At each rear corner of a cable stripper's stand, a leg joins the lower frame, whose top is 208 mm above the floor, to the upper frame, whose underside is at 535 mm. Its outer faces are flush with both frames, which are 390 mm long and 500 mm wide. Two flat bars for a control box, 420 mm long, run between the legs 172 and 277 mm above their lower ends, and a guard's lug is welded on the side 186 mm up on one leg and 273 mm up on the other. Each leg carries a quarter of up to 180 kg, and 0.5 kN along the cable's way at its top when a cable snags. Make 1,000 a year for a dry, dusty shed.

The gap between the frames sets the length: 535 - 208 = 327 mm. I cut it square from 40 x 40 x 4 angle in S235. Its two flanges stand flush with the frames' outer faces, and their edges give the box bars and the guard lug something to be welded to. The bars' 420 mm is just what remains between two 40 mm flanges on a 500 mm stand.

A snag bends the leg between its welded ends: 500 x 327 / 2 = 82 N m. On the angle's 1,600 mm³ that is 51 N/mm², against a yield of 235. The weight adds only 440 N / 304 mm² = 1.4 N/mm².

There are no holes. Everything on this leg is welded, so an angle with equal flanges can be turned to suit either corner, and the lug's height is set when it is welded on. The coating goes on with the finished stand.

The part in OpenSCAD (millimetres):

```openscad
// Rear leg.

$fn = 96;

ANGLE = 40;
ANGLE_WALL = 4;
STAND_TOP = 575;
FOOT_H = 168;
DECK_Z = FOOT_H + ANGLE;  // top of the lower frame
LEG_L = STAND_TOP - ANGLE - DECK_Z;

// The angle with its heel at the origin and its legs toward +x and +y.
module angle_section() {
    difference() {  // square root and toes, as the stock has them
        square(ANGLE);
        translate([ANGLE_WALL, ANGLE_WALL])
            square(ANGLE);
    }
}

module leg() {
    linear_extrude(height = LEG_L)
        angle_section();
}

leg();
```
